Design the skin on the right of a robot's body, as seen from the front, between a front and a rear shell that end 170 mm ahead of and behind the middle. The outer face continues theirs: 293 mm from the centreline at 414 mm above ground, 287 mm at 689 mm, then over a rounded edge toward the deck. The deck's edge is 272 mm out and its top 684 mm up. Threaded M4 tabs wait behind the skin 60 mm fore and aft, 446 and 659 mm up. A side scanner's head, 48 mm across, looks out 125 mm ahead of the middle at 618 mm. Its guard is held by two 2.9 mm screws from inside, 80 mm ahead, at 599 and 617 mm; a bonded plate behind the skin spreads knocks on it. Lamp ballasts sit inside, and ultraviolet light grazes the top edge. 100 a year.

Between the shells the flank is flat, leaning in by 6 mm over its height. A flat sheet with one bend makes that shape, and at 100 a year it saves a vacuum-forming tool. It is routed from 3 mm ABS, in the flame-retardant V0 grade because the ballasts are behind it. A laser would melt the edges and give off poisonous fumes.

The top edge is bent hot over a form, with an outside radius of 9 mm, and rises by 3° toward the deck. It ends 266 mm from the centreline, so it covers the deck's edge by 6 mm and shows no gap from above.

The panel is 338 mm wide, which leaves a 1 mm seam at each shell. Four 4.5 mm holes take the M4 screws. The scanner's opening is 52 mm, 2 mm clear all round, and two 3.4 mm holes pass the guard's screws. Paint matches the panel to its neighbours and keeps the ultraviolet light off the plastic.

The model, in CadQuery:

```python
"""Right panel, as seen from the front; -y is ahead. Flat sheet, its top edge bent over toward the deck."""

import math
import cadquery as cq

LENGTH = 726
WALL = 3  # of all formed covers
DRAFT = 3  # degrees: the top edge's rise, and the shells' taper beyond the seams
SEAM_GAP = 1
BUMPER_NOSE = 368
SKIRT_Z = 414
BODY_TOP = 690
BODY_SEAM = 170
BODY_EDGE_R = 9
SKIRT_ROW = (LENGTH - BUMPER_NOSE, 250, 238, 222, 293)
RIM_ROW = (330, 215, 245, 226, 287)
WELL_HALF_X = 266
POD_Y, POD_Z, POD_HOLE = -125, 618, 52
GUARD_DROP = 10
GUARD_BACK = 45
SHELL_ROWS = (446, 659)
PANEL_SCREW_Y = 60
CLEAR = {3: 3.4, 4: 4.5, 5: 5.5, 6: 6.6, 8: 9}


def tan(degrees):
    return math.tan(math.radians(degrees))


def body_row(z):
    share = (z - SKIRT_Z) / (BODY_TOP - SKIRT_Z)
    return [low + (high - low) * share for low, high in zip(SKIRT_ROW, RIM_ROW)]


BODY_LEAN = (SKIRT_ROW[4] - RIM_ROW[4]) / (BODY_TOP - SKIRT_Z)
# The leaning flank: local x runs back along the body, local y up the sheet from the skirt
FLANK = cq.Plane(origin=(SKIRT_ROW[4], 0, SKIRT_Z), xDir=(0, 1, 0), normal=(1, 0, BODY_LEAN))


def body_flank(y, z):
    """A point on the body's flank, which leans in, in the flank's own coordinates."""
    return (y, (z - SKIRT_Z) * math.hypot(1, BODY_LEAN))


PANEL_SCREWS = [body_flank(y, z) for y in (-PANEL_SCREW_Y, PANEL_SCREW_Y) for z in SHELL_ROWS]
POD_OPENING = body_flank(POD_Y, POD_Z)
POD_GUARD = body_flank(POD_Y, POD_Z - GUARD_DROP)
GUARD_SCREWS = [(POD_GUARD[0] + GUARD_BACK, POD_GUARD[1] + dy) for dy in (-9, 9)]


rim = BODY_TOP - 0.8
skirt = cq.Vector(SKIRT_ROW[4], SKIRT_Z)
corner = cq.Vector(body_row(rim)[4], rim)
lip = cq.Vector(WELL_HALF_X, rim + (corner.x - WELL_HALF_X) * tan(DRAFT))

# Inward normals of the flank and the top edge, and the inside corner between them
flank_in = cq.Vector(-1, -BODY_LEAN).normalized()
top_in = cq.Vector(-tan(DRAFT), -1).normalized()
inner_corner = corner + (flank_in + top_in) * (WALL / (1 + flank_in.dot(top_in)))

panel = (
    cq.Workplane("XZ")
    .polyline([skirt, corner, lip, lip + top_in * WALL, inner_corner, skirt + flank_in * WALL])
    .close()
    .extrude(BODY_SEAM - SEAM_GAP, both=True)
)
panel = panel.edges(cq.selectors.NearestToPointSelector((corner.x, 0, corner.y))).fillet(BODY_EDGE_R)
panel = panel.edges(cq.selectors.NearestToPointSelector((inner_corner.x, 0, inner_corner.y))).fillet(BODY_EDGE_R - WALL)

for points, d in (([POD_OPENING], POD_HOLE), (PANEL_SCREWS, CLEAR[4]), (GUARD_SCREWS, CLEAR[3])):
    panel = panel.copyWorkplane(cq.Workplane(FLANK)).pushPoints(points).hole(d, WALL + 1)

result = panel
```
